This shaft joins the motor's magnet ring to the input of a 100:1 gear in a robot's trunk joint, where it runs at up to 3500 rpm and passes about 0.63 N m at peak. From its rear end it runs in two 15 × 24 × 5 mm ball bearings, at 0 to 5 and 23.5 to 28.5 mm; the magnet ring, 30 mm in bore, lies at 7 to 23, and the gear's hub, 13.5 mm in bore, at 30.5 to 43 with an M3 set screw at 39.8. A slow shaft of 9.5 mm turns inside it over the whole length, and the joint is sealed; two are made a year.

With a 9.5 mm shaft inside and a 13.5 mm hub outside, little wall is left, so I check that first. A 10.2 mm bore leaves 1.6 mm under the hub, and 0.63 N m stresses it to only about 2 MPa in torsion. Aluminium 7075-T6 is ample and keeps the inertia low, which counts a hundredfold squared at the joint.

All diameters are turned on one axis. The journals are 0.01 mm over 15 mm for a light press, each against a 17.5 mm shoulder. The seat for the magnets is 29.96 mm, which leaves a film for adhesive, and a 32 mm collar sets their place. Everything else steps down toward the gear, so that the front bearing and the gear's hub slide on from that end.

A milled flat 4 mm long, 6.35 mm from the axis, takes the set screw, which drives with 0.63 / 0.00635 = 100 N. Being sunk, it also keeps the hub from creeping off.

CAD program (build123d, mm):

```python
"""Torso rotor shaft. Its rear end lies at z = 28, and z runs toward the gear."""

import math
from dataclasses import dataclass
from build123d import *

LEAD_IN = 0.4
PAD_WIDTH = 34
PAD_PITCH = 16
RING_PRESS = 0.01
WALL_FRONT = 33
STACK_FROM = 37
ROTOR_BORE = 30
ROTOR_FROM = 35
JOURNAL_D = 15
ROTOR_BEARING_W = 5
SHOULDER_D = 17.5
REAR_BEARING = WALL_FRONT - ROTOR_BEARING_W
ROTOR_SHAFT_BORE = 10.2
WAVE_BORE = 13.5
WAVE_FLAT = 6.35
WAVE_FLAT_WIDTH = 4
BEARING_W, BEARING_RIB, HUB_SHOULDER = 7, 1.5, 1.5
DUST_SEAL_DEPTH = 0.8
SLEEVE_BOSS = 0.5
SLEEVE_LUGS = 23


def polar(r, angle):
    return r * math.cos(math.radians(angle)), r * math.sin(math.radians(angle))


def circle_of(r, count, start=0):
    return [polar(r, start + 360 * k / count) for k in range(count)]


@dataclass
class JointSize:
    """One size of the joint module: its motor, strain-wave set and output bearings, and what follows from them."""
    prefix: str
    stack: float
    spline_d: float
    spline_width: float
    spline_screw_count: int
    cup_d: float
    cup_length: float
    cup_boss_d: float
    cup_screw: int
    cup_screw_length: int
    cup_screw_r: float
    cup_dowel_r: float
    bearing_bore: float
    bearing_d: float
    carrier_screw_angles: tuple
    floor: float
    tube_bore: float
    rated: float
    peak: float
    speed: float

    def __post_init__(self):
        # across
        self.housing_d, self.gear_d, self.step_d, self.pilot_d = self.spline_d + 14, self.spline_d + 12, self.spline_d + 0.4, self.spline_d - 12
        self.carrier_bore = round(self.cup_d + 1.6)
        self.carrier_d, self.shoulder_d, self.tube_flange_d = self.carrier_bore + 7, self.bearing_bore + 4, round(self.cup_boss_d + 2)
        self.sleeve_bore, self.sleeve_d, self.seal_root = self.carrier_d + 1, self.carrier_d + 6, self.carrier_d - 2 * DUST_SEAL_DEPTH
        self.housing_pad, self.sleeve_pad = self.housing_d / 2 + 1, self.sleeve_d / 2 + 1
        self.housing_blank, self.sleeve_blank = (round(math.hypot(2 * pad, PAD_WIDTH) + 0.4, 1) for pad in (self.housing_pad, self.sleeve_pad))
        # along
        self.stack_to = STACK_FROM + self.stack
        self.front_bearing, self.spline_from, self.flange_end = self.stack_to + 0.5, self.stack_to + 7.5, self.stack_to + 8
        self.spline_to, self.cup_end = self.spline_from + self.spline_width, self.spline_from + self.cup_length
        self.housing_end, self.carrier_flange = self.spline_to - 2, self.spline_to + 3.5
        self.wave_screw_z, self.wave_hub_end = self.spline_to + 2.8, self.spline_to + 6
        self.bearings = [self.cup_end + HUB_SHOULDER + k * (BEARING_W + BEARING_RIB) for k in range(2)]
        self.carrier_end = self.bearings[1] + BEARING_W
        self.sleeve_floor, self.tube_end = self.carrier_end + SLEEVE_BOSS, self.carrier_end + 2.5
        self.sleeve_end = self.sleeve_floor + self.floor
        self.sleeve_mount, self.lug_from = self.sleeve_end - SLEEVE_LUGS / 2, self.sleeve_end - SLEEVE_LUGS
        self.sleeve_from, self.seal_z = self.lug_from - 4, self.lug_from - 1.5
        self.ring_grooves = [self.sleeve_mount + u * PAD_PITCH / 4 for u in (-1, 1)]
        self.tube_flange = self.sleeve_end - 0.5 - self.cup_screw_length
        # round about
        self.carrier_screws = [polar(self.spline_d / 2 + 3.25, v * angle) for v in (1, -1) for angle in self.carrier_screw_angles]
        self.spline_screws = circle_of(self.spline_d / 2 - 3, self.spline_screw_count, 20)
        self.cup_screws, self.cup_dowels = circle_of(self.cup_screw_r, 6, 30), circle_of(self.cup_dowel_r, 2)

    def name(self, piece):
        return f"{self.prefix} {piece}".strip().capitalize()


TORSO = JointSize("Torso", stack=14, spline_d=60, spline_width=6.5, spline_screw_count=12, cup_d=43.4, cup_length=26.5, cup_boss_d=27.2, cup_screw=5, cup_screw_length=30, cup_screw_r=9.5, cup_dowel_r=10.75,
                  bearing_bore=30, bearing_d=42, carrier_screw_angles=(54, 90, 126), floor=7.5, tube_bore=0, rated=35, peak=44, speed=210)


def half_section(steps):
    """The section of a turned piece from (diameter, z) corners; a third number chamfers that corner."""
    corners = []
    for before, (d, z, *size), after in zip(steps[-1:] + steps[:-1], steps, steps[1:] + steps[:1]):
        here = Vector(d / 2, z)
        corners += [here + (Vector(n[0] / 2, n[1]) - here).normalized() * size[0] for n in (before, after)] if size else [here]
    return Plane.XZ * Face(Wire.make_polygon(corners))


def turned(steps, mode=Mode.ADD):
    revolve(half_section(steps), Axis.Z, mode=mode)


def block(xs, ys, zs, mode=Mode.ADD):
    with Locations((min(xs), min(ys), min(zs))):
        Box(*(abs(b - a) for a, b in (xs, ys, zs)), align=Align.MIN, mode=mode)


def both(half):
    return -half, half


def rotor_shaft_section(s):
    journal = JOURNAL_D + RING_PRESS
    return [
        (ROTOR_SHAFT_BORE, REAR_BEARING), (journal, REAR_BEARING, LEAD_IN), (journal, WALL_FRONT), (SHOULDER_D, WALL_FRONT), (SHOULDER_D, ROTOR_FROM - 1), (ROTOR_BORE + 2, ROTOR_FROM - 1),
        (ROTOR_BORE + 2, ROTOR_FROM), (ROTOR_BORE - 0.04, ROTOR_FROM), (ROTOR_BORE - 0.04, s.stack_to, LEAD_IN), (SHOULDER_D, s.stack_to), (SHOULDER_D, s.front_bearing), (journal, s.front_bearing),
        (journal, s.spline_from, 0.3), (WAVE_BORE - 0.02, s.spline_from), (WAVE_BORE - 0.02, s.wave_hub_end, LEAD_IN), (ROTOR_SHAFT_BORE, s.wave_hub_end)]


s = TORSO

with BuildPart() as shaft:
    turned(rotor_shaft_section(s))
    block((WAVE_FLAT, WAVE_BORE), both(WAVE_BORE), [s.wave_screw_z + z for z in both(WAVE_FLAT_WIDTH / 2)], Mode.SUBTRACT)

result = shaft.part
```
